The lifting carriage of a pallet stacker runs in two channel tracks. At each side, one plate joins the carriage's front structure to two guide rollers.

Datum: back of the face plate (x = 0, rearward positive), top of the forks (z = 0).

- Two cross beams lie against the face plate, both from x = 0 to 40: one from z = 0 to 50, one from z = 135 to 195.
- Fixed roller axles, 30 mm in diameter: at x = 112.45, z = 35 and at x = 111.55, z = 280.
- The rollers' bearings are centred 197 mm from the truck's middle, and the track's edge is at 183 mm. The plate stays inside that edge.
- A fixed cross member passes behind at x = 153.
- Each roller pushes with 13.8 kN, the upper one rearward and the lower one forward.

4,000 pieces a year.

The two roller forces form a couple of 13.8 kN x 245 mm = 3.4 kN m, which the plate must hand to the beams and the face plate. I cut it from 15 mm S355 by laser and weld it in.

The front edge lies against the backs of both beams. Between them a tongue reaches forward to the face plate and braces it, with 0.5 mm of play under the upper beam so that it slides in. Level with the top of the upper beam the plate is 107 mm wide. There the moment is 13.8 kN x 85 mm = 1.17 kN m, or 41 MPa. The plate stands 160 to 175 mm from the truck's middle, so the roller pushes 29.5 mm outside the plate's own middle and also twists it: 13.8 kN x 29.5 mm = 0.41 kN m, or 56 MPa in shear at the same section. S355 yields at about 205 MPa in shear, so 15 mm is enough.

The rear edge is at x = 147, 6 mm clear of the cross member, and leaves about 20 mm of steel behind the axle holes. These are 30.3 mm, so the axles can be set in a jig before welding. The 0.9 mm offset between them is cut with the outline. Powder coat follows welding.

The part in CadQuery (millimetres):

```python
"""Roller plate, drawn flat: x = 0 is 112 mm behind the back of the face plate, y runs up from the top of the forks, and z is the thickness."""

import cadquery as cq

MAST_X = 122
MAST_D = 100
MAST_WALL = 10
FACE_H = 195
FACE_T = 10
HOOP_W = 50
CARRIAGE_BEAM_H = 60
FORK_BEAM_H = 50
ROLLER_PLATE_T = 15
ROLLER_PLATE_R = 35
ROLLER_Z = (35, 280)
GUIDE_ROLLER_D = 79
STAGGER = (MAST_D - GUIDE_ROLLER_D) / 2 - MAST_WALL - 0.05  # each roller lies at the flange that it loads, so the forks stand level
ROLLER_PLACES = list(zip((STAGGER, -STAGGER), ROLLER_Z))
BEARING_D = 30

front, r, top = HOOP_W - MAST_X, ROLLER_PLATE_R, ROLLER_Z[1] + ROLLER_PLATE_R
face, low, high = FACE_T - MAST_X, FORK_BEAM_H, FACE_H - CARRIAGE_BEAM_H - 0.5

result = (
    cq.Workplane("XY")
    .polyline([(front, 0), (r, 0), (r, top), (-r - 5, top), (front, FACE_H), (front, high),
               (face + 6, high), (face, high - 6), (face, low + 6), (face + 6, low), (front, low)])  # the tongue between the beams braces the face plate
    .close()
    .extrude(ROLLER_PLATE_T)
    .edges("|Z and (>X or >Y)")
    .fillet(r)
    .faces(">Z")
    .workplane(origin=(0, 0, 0))
    .pushPoints(ROLLER_PLACES)
    .hole(BEARING_D + 0.3)
)
```
